We need 100,000 a year of the last gear in a side-brush drive, two per robot vacuum. It turns the brush and carries it. Heights are along its own axis, from the inner face of the chassis roof over the brush, z up.

A 12-tooth pinion drives it: module 0.5, 20 degrees, profile shifted out by 0.3 module, 13.5 mm away, from z 5.0 to 8.5. The reduction is 3.5 to 1. Another pinion passes overhead at z 8.3, the motor's shaft ends overhead at z 8.0, 1.7 mm off the axis, and the case comes as near as 11.4 mm radius.

It runs in a plain nylon bush, 7.1 mm bore, from z -2.7 to 4.8. The brush hub, in soft plastic, starts at z -3. It has a socket 4.7 mm square and 5 mm deep, with a 2.4 mm hole through its floor. Owners replace the brush from below with a small screwdriver.

Speed is 133 rpm and stall torque 0.035 N m. Hair and fine dust get in.

A ratio of 3.5 to a 12-tooth pinion means 42 teeth. They are shifted in by 0.3 module to keep the centre distance, which gives a tip diameter of 21.7 mm. At stall a tooth carries 0.035 / 0.0105 = 3.3 N. The tooth is 1.1 mm high and 0.9 mm thick at its root, so on 2.4 mm of shared face that bends it with 6 x 3.3 x 1.1 / (2.4 x 0.9²) = about 11 MPa. Acetal bears several times that, so a 2.5 mm wide gear is enough. It sits 0.9 mm under the passing pinion and 0.6 mm under the end of the motor's shaft. When the floor pushes the brush up, the gear rises 0.3 mm until the hub meets the bush, and 0.6 mm and 0.3 mm are left.

Gear and shaft are one acetal moulding, which runs dry on nylon and leaves no joint to slip. The shaft is 6.9 mm, with 0.2 mm of play in the bush. The gear's underside sits 0.1 mm above the bush.

Below z -3 the shaft becomes a 4.6 mm square, 5 mm long, which drives the brush. The hub butts against the shoulder, 0.3 mm clear of the bush. One 2.2 mm screw in the end holds it.

A 3.4 mm core from above hollows the shaft to walls of about 1.75 mm down to z -1, so it does not sink there as it cools. The last 2 mm above the shoulder keep walls of 2.6 mm round the screw's hole and can sink a little, which only adds to the play in the bush.

The part in CadQuery (millimetres):

```python
"""Brush gear."""

import math
import cadquery as cq

FINE = 0.6  # degrees: deep ribs, bosses and wells
PILOT = 1.7  # core pin for the 2.2 thread-forming screw
SHIFT, BACKLASH = 0.3, 0.1  # of the module; pinions are shifted out, wheels in
BRUSH_M = 0.5
BRUSH_OUTPUT = 42
OUTPUT_Z = (-8, -3, 4.9, 7.4)
OUTPUT_D = 6.9
SQUARE = 4.6


def polar(r, degrees):
    return (r * math.cos(math.radians(degrees)), r * math.sin(math.radians(degrees)))


def teeth(plane, module, count, shift=0.0):
    """An involute gear of 20 degrees, with a tooth on +x."""
    pitch, angle = module * count / 2, math.radians(20)
    base, tip, root = pitch * math.cos(angle), pitch + module * (1 + shift), pitch - module * (1.25 - shift)
    involute = lambda a: math.tan(a) - a
    half = lambda r: math.degrees(
        (math.pi / 2 + 2 * shift * math.tan(angle) - BACKLASH) / count
        + involute(angle)
        - involute(math.acos(min(base / r, 1)))
    )
    low = max(base, root + module / 4)
    flank = (low, (2 * low + tip) / 3, tip)
    foot = half(root) + 4 / count
    outline = plane.moveTo(*polar(root, -foot))
    for k in range(count):
        at = k * 360 / count
        rise = [polar(r, at - half(r)) for r in flank]
        fall = [polar(r, at + half(r)) for r in flank[::-1]]
        if k:
            outline = outline.lineTo(*polar(root, at - foot))
        outline = (
            outline.lineTo(*rise[0])
            .threePointArc(rise[1], rise[2])
            .lineTo(*fall[0])
            .threePointArc(fall[1], fall[2])
            .lineTo(*polar(root, at + foot))
        )
    return outline.close()


tip, shoulder, z0, z1 = OUTPUT_Z
slope = math.tan(math.radians(FINE))

wheel = teeth(cq.Workplane("XY", origin=(0, 0, z0)), BRUSH_M, BRUSH_OUTPUT, -SHIFT).extrude(z1 - z0)
post = cq.Workplane("XY", origin=(0, 0, shoulder)).circle(OUTPUT_D / 2).extrude(z0 - shoulder)

# The square drive narrows downward, toward the tip
drive = (
    cq.Workplane("YX", origin=(0, 0, shoulder))
    .sketch()
    .rect(SQUARE, SQUARE)
    .vertices()
    .fillet(0.5)
    .finalize()
    .extrude(shoulder - tip, taper=FINE)
)

# The screw's pilot, with a lead-in chamfer, meets the well from above
floor = shoulder + 2
pilot_r, well_r, lead = (PILOT + 0.1) / 2, 3.4 / 2, 0.3
bore = (
    cq.Workplane("XZ")
    .polyline([
        (0, tip),
        (pilot_r + lead, tip),
        (pilot_r, tip + lead),
        (pilot_r - (floor - tip) * slope, floor),
        (well_r - (z1 - floor) * slope, floor),
        (well_r, z1),
        (0, z1),
    ])
    .close()
    .revolve(360, (0, 0, 0), (0, 1, 0))
)

result = wheel.union(post).union(drive).cut(bore)
```
